Design the rear wall of a sealed crawler box. Heights are from the belly, sideways positions from the centreline seen from behind, and depths from the wall's inner face.

1. Side plates close on its edges, 47.5 mm to each side. Their M3 screws enter at heights 4.5 and 52.5, 5.5 mm out from the inner face, and reach 5.2 mm in. A seal cord runs along these edges 2 mm from the inner face.
2. The deck's stepped end rests on top at height 97.5. The floor's 4 mm thick tongue, centred at height 5, enters the inner face by 2 mm. Both joints are bonded with silicone.
3. Three M12 fittings with 17 mm sealing flanges: antenna at 62, 17 left; charge socket at 56, 24 right; vent at 81, 24 right. The vent's thread is only 7 mm long, and the nuts are 2.5 mm thick.
4. An M6 towing eye at height 22 on the centreline, pulled straight back with 150 N.
5. Wet surroundings, low mass, 200 a year.

The edges need depth for threads and a seal, while the vent allows a wall of 4.5 mm at most. One thickness can't serve both, so I mill the wall from 10 mm 6061-T6 plate and pocket it 8 mm deep from inside.

The fittings sit on the 2 mm skin that is left, in 12.2 mm holes. The vent's thread then has 7 - 2 - 2.5 = 2.5 mm to spare. The outer face stays flat for the flange seals.

The pockets stop short of the side edges and of the blind M3 threads, which are 7 mm deep. Around the eye an 18 mm wide land keeps the full 10 mm, so the M6 thread is as long as the plate is thick. Its hole goes through and is closed with thread sealant.

A 4.2 mm groove, 2 mm deep, takes the floor's tongue. A 1.5 mm chamfer on the upper inner edge holds the bead of silicone under the deck.

The part in build123d (millimetres):

```python
"""Rear plate. END_ROW, PORTS and EYE_Z hold heights above the ground, which lies 64 under the belly."""

from build123d import *

THREAD_DEPTH = {3: 7, 4: 7.6}  # blind, so that the box stays tight
BOX_H = 105
INNER_W = 95
PLATE_T = 10
BELLY = 64
INNER_Y = INNER_W / 2
EDGE_BREAK = 0.8
FINE_BREAK = 0.3  # on the plate's other outer edges, which a hand meets
POCKET_DEPTH, POCKET_R = 8, 5.5  # lightening pockets in the inner face, between the blind threads
REBATE, BEAD = 2.5, 1.5  # the deck's step over each end plate, and the chamfer that holds the bead in its corner
DADO_W = 4.2
DADO_DEPTH = 2
END_H = BOX_H - PLATE_T + REBATE
SIDE_INSET = 4.5
END_ROW = [BELLY + SIDE_INSET, BELLY + BOX_H / 2]
REAR_POCKETS = [(31, 92, -37, 37), (12, 46, -44, -9), (12, 46, 9, 44), (59, 92, -44, 44)]
PORT_HOLE_D = 12.2
PORTS = {"antenna": (126, 17), "charge": (120, -24), "vent": (145, -24)}  # height, and offset to the left; the vent stays above the water
EYE_Z = 86
EYE_D = 6
UP = (Align.CENTER, Align.CENTER, Align.MIN)


def pockets(boxes):
    """Round-cornered pockets (x0, x1, y0, y1), which may run into each other."""
    with BuildSketch() as plan:
        for x0, x1, y0, y1 in boxes:
            with Locations(((x0 + x1) / 2, (y0 + y1) / 2)):
                RectangleRounded(x1 - x0, y1 - y0, POCKET_R)
    return plan.sketch


def end_outline():
    """x runs up from the belly."""
    with BuildSketch() as plan:
        Rectangle(END_H, INNER_W, align=(Align.MIN, Align.CENTER))
    return plan.sketch


def edge_threads(points):
    """Places of the side screws' threads in both long edges of a plate; points are (x, z)."""
    return [Location((x, side * INNER_Y, z), (-90 * side, 0, 0)) for x, z in points for side in (-1, 1)]


END_EDGE = [(z - BELLY, PLATE_T - SIDE_INSET) for z in END_ROW]


def end_plate(boxes):
    """Inner face on z = 0; x runs up from the belly."""
    with BuildPart() as plate:
        extrude(end_outline(), amount=PLATE_T)
        chamfer(plate.edges().filter_by(Axis.Y).group_by(Axis.Z)[-1].sort_by(Axis.X)[0], EDGE_BREAK)
        chamfer(plate.edges().group_by(Axis.Z)[-1].sort_by(Axis.X)[1:], FINE_BREAK)
        chamfer(plate.edges().filter_by(Axis.Y).group_by(Axis.Z)[0].sort_by(Axis.X)[0], FINE_BREAK)
        chamfer(plate.edges().filter_by(Axis.Y).group_by(Axis.Z)[0].sort_by(Axis.X)[-1], BEAD)
        with Locations((PLATE_T / 2, 0)):
            Box(DADO_W, INNER_W, DADO_DEPTH, align=UP, mode=Mode.SUBTRACT)
        extrude(pockets(boxes), amount=POCKET_DEPTH, mode=Mode.SUBTRACT)
        with Locations(*edge_threads(END_EDGE)):
            Hole(1.5, THREAD_DEPTH[3])
    return plate.part


PORT_HOLES = [(z - BELLY, y) for z, y in PORTS.values()]

with BuildPart() as plate:
    add(end_plate(REAR_POCKETS))
    with Locations(*PORT_HOLES):
        Hole(PORT_HOLE_D / 2)
    with Locations((EYE_Z - BELLY, 0)):  # the eye goes in on thread sealant
        Hole(EYE_D / 2)

result = plate.part
```
